Design the air distributor for ten small solenoid valves in a training mannequin.

- Datum: middle of the underside; x along the row, y to the back, z up.
- Valves: 13.4 mm wide, side by side on the front face. Each has its inlet at z = 12.5 and its outlet at z = 20.3, both 2.5 mm, and M3 screws at z = 4.5 and 26.
- Supplies: the first seven valves take 0.4 bar from an M10 x 1 fitting at the -x end. The last three take 3 bar from an M5 fitting at the back.
- Each outlet goes up to an M5 port, for fittings up to 12 mm across flats. The fourth also needs an M5 port at the back.
- It stands on a 2 mm sheet with two 4.5 mm holes at x = ±56, y = 7.
- Indoors, clean air. 100 a year.

Everything here is straight drilling, so a sawn length of 25 x 30 mm aluminium bar, drilled and tapped in a jig and anodised, is enough. A 14 mm pitch suits 13.4 mm valves and 12 mm fittings, and with 3 mm more at each end makes the block 146 mm long.

Two blind 9 mm galleries, drilled 96 and 40 mm deep from opposite ends, keep the pressures apart. Between their drill points 4.6 mm of metal remains, so no plug is needed inside. The 3 bar gallery's mouth at the +x end is closed by an M10 x 1 screw plug, whose thread may reach 8 mm in before it nears the last valve's inlet.

The valves' outlet passages cross 2 mm above the gallery and meet vertical drillings 4.5 mm behind the middle. There the M5 ports stay 6 mm away from the valves' screw holes.

The two M4 foot threads also lie off the middle. Their holes are 8.9 mm deep, and under the gallery, whose floor is at 8 mm, they would break into it.

CAD program (build123d, mm):

```python
"""Manifold. One of two blind galleries feeds each 3/2 valve, whose outlet rises to an M5 port."""

from build123d import *

MANIFOLD_SIZE = (146, 25, 30)
MANIFOLD_SCREWS = (-56, 56)
MANIFOLD_FOOT_Y = 7
VALVE_PITCH = 14
VALVE_COUNT = 10
BLANK_STATION = 3
MANIFOLD_THREADS = {"gallery": 10, "valve": 7.5, "outlet": 6.5, "tank": 5.5, "foot": 7.5}
VALVE_SCREWS, GALLERY_Z, OUTLET_Z, OUTLET_Y = (4.5, 26), 12.5, 20.3, 4.5  # over the manifold's underside; behind its middle
GALLERY_DEPTHS = (96, 40)  # from the -x end 0.4 bar for seven stations, from the +x end 3 bar for three
PITCH = {3: 0.5, 4: 0.7, 5: 0.8, 6: 1, 8: 1.25}
LOW, HIGH = (Align.CENTER, Align.CENTER, Align.MIN), (Align.CENTER, Align.CENTER, Align.MAX)
SIDES = (-1, 1)


def spot(point, normal=(0, 0, 1), x_dir=None):
    return Location(Plane(origin=point, x_dir=x_dir, z_dir=normal))


def bore(places, d, depth):
    with Locations(*places):
        Cylinder(d / 2, depth, align=HIGH, mode=Mode.SUBTRACT)


def blind_hole(places, d, depth):
    """A drilled hole with the drill's point."""
    bore(places, d, depth)
    with Locations(*[place * Pos(0, 0, -depth) for place in places]):
        Cone(0, d / 2, 0.3 * d, align=HIGH, mode=Mode.SUBTRACT)


def tap_hole(places, m, length):
    """A blind thread, and under it two pitches more of its core hole."""
    bore(places, round(m - PITCH[m], 1), length + 2 * PITCH[m])
    bore(places, m, length)


FLIP = Rot(180, 0, 0)
STATIONS = [(k - (VALVE_COUNT - 1) / 2) * VALVE_PITCH for k in range(VALVE_COUNT)]
HIGH_PORT = spot((STATIONS[-3] + VALVE_PITCH / 2, MANIFOLD_SIZE[1] / 2, GALLERY_Z), (0, 1, 0))
TANK_AIR = spot((STATIONS[BLANK_STATION], MANIFOLD_SIZE[1] / 2, OUTLET_Z), (0, 1, 0))

length, width, height = MANIFOLD_SIZE
with BuildPart() as manifold:
    Box(length, width, height, align=LOW)
    ends = [spot((side * length / 2, 0, GALLERY_Z), (side, 0, 0)) for side in SIDES]
    for end, depth in zip(ends, GALLERY_DEPTHS):
        blind_hole([end], 9, depth)
    bore(ends, 10, MANIFOLD_THREADS["gallery"])
    for z, depth in ((GALLERY_Z, width / 2), (OUTLET_Z, width / 2 + OUTLET_Y)):
        bore([spot((x, -width / 2, z), (0, -1, 0)) for x in STATIONS], 2.5, depth)
    tap_hole([spot((x, -width / 2, z), (0, -1, 0)) for x in STATIONS for z in VALVE_SCREWS], 3, MANIFOLD_THREADS["valve"])
    blind_hole([Pos(x, OUTLET_Y, height) for x in STATIONS], 4.2, height - OUTLET_Z + 1)
    bore([HIGH_PORT], 4.2, width / 2 - 2)
    bore([TANK_AIR], 4.2, width / 2 - OUTLET_Y - 0.5)
    bore([TANK_AIR], 5, MANIFOLD_THREADS["tank"])
    bore([HIGH_PORT, *((x, OUTLET_Y, height) for x in STATIONS)], 5, MANIFOLD_THREADS["outlet"])
    tap_hole([Pos(x, MANIFOLD_FOOT_Y, 0) * FLIP for x in MANIFOLD_SCREWS], 4, MANIFOLD_THREADS["foot"])

result = manifold.part
```
